Current of 16 A passes from a wire clamp to a circuit board that ends just short of it. Sizes run outward or inward from a cover's seam, and left or right of the device's middle.

- Board: face 4.1 mm left, 1.6 mm thick, edge 2.5 mm inward. Solder slot 3.7 x 1.8 mm with round ends, long way inward, centred 5.5 mm inward.
- Clamp axis: 4 mm left, 4.1 mm outward. The cage is 5 mm long and 3.9 mm wide inside, with room for 1.5 mm of thickness.
- The cover's window is 3.6 mm wide and starts at the seam.
- A conductor of the other pole begins 2.5 mm right of the middle; stay 3 mm away.
- Screw tip and wire squeeze it with about 1,070 N.
- It must stand square by itself for soldering.
- 300,000 a year.

The clamp's axis is almost in line with the board's face, so the conductor has to rise from the board and then step back over its edge. A flat blank does this without a bend: hard-rolled brass C260, 1.5 mm thick, blanked and tinned for soldering.

The clamped arm is 3 mm wide and ends level with the cage, 2.5 mm past the screw. Beside the board the blank shifts over to a block that reaches 0.5 mm left of the middle, exactly 3 mm from the other pole. It stops 0.3 mm short of the seam, and only the arm enters the window. The step passes the board's edge with 0.2 mm to spare.

The narrowest section, across that step, is about 2.7 x 1.5 = 4.0 mm², or 4 A/mm².

The pin is 3 mm wide. Its corners bite about 0.05 mm into the slot's round ends and hold it square, with shoulders on the board. It stands 1.2 mm out behind for the solder.

The part in build123d (millimetres):

```python
"""Short tongue."""

from build123d import *

PLAY = 0.1
POLE_PITCH = 8
SCREW_Z = 4.1
CAGE_L = 5
TONGUE_W, TONGUE_T, TONGUE_R = 3, 1.5, 0.6
PIN_W, PIN_OUT, SHOULDER, SHORT_PIN, LONG_PIN, AIR_GAP = 3, 1.2, 0.7, -5.5, -13.5, 3
MAIN_T = 1.6
MAIN_TOP = -4.1
MAIN_INSET = 2.5


def tongue_outline(long):
    """Corners (x, y, radius) of a tongue: x to the right of the device's middle, y outward from the cover's seam."""
    pin, tip, toe = LONG_PIN if long else SHORT_PIN, SCREW_Z + CAGE_L / 2, MAIN_TOP - MAIN_T - PIN_OUT
    inner, outer, heel = (POLE_PITCH - TONGUE_W) / 2, (POLE_PITCH + TONGUE_W) / 2, pin - PIN_W / 2 - SHOULDER
    foot = [(MAIN_TOP, pin + PIN_W / 2, 0), (toe, pin + PIN_W / 2, TONGUE_R), (toe, pin - PIN_W / 2, TONGUE_R),
            (MAIN_TOP, pin - PIN_W / 2, 0), (MAIN_TOP, heel, 0)]
    if long:
        knee = pin + PIN_W / 2 + SHOULDER
        rest = [(outer, heel), (outer, tip), (inner, tip), (inner, knee)]
        return foot + [(x, y, TONGUE_R) for x, y in rest] + [(MAIN_TOP, knee, 0)]
    back, board_edge = inner - AIR_GAP, 2 * PLAY - MAIN_INSET
    rest = [(back, heel), (back, -0.3), (-inner, -0.3), (-inner, tip), (-outer, tip), (-outer, board_edge)]
    return foot + [(x, y, TONGUE_R if y != -0.3 else TONGUE_R / 2) for x, y in rest] + [(MAIN_TOP, board_edge, 0)]


corners = tongue_outline(long=False)

with BuildPart() as piece:
    with BuildSketch() as flat:
        Polygon(*[c[:2] for c in corners], align=None)
        for x, y, radius in corners:
            if radius:
                fillet(flat.vertices().sort_by_distance((x, y, 0))[0], radius)
    extrude(amount=TONGUE_T / 2, both=True)

result = piece.part
```
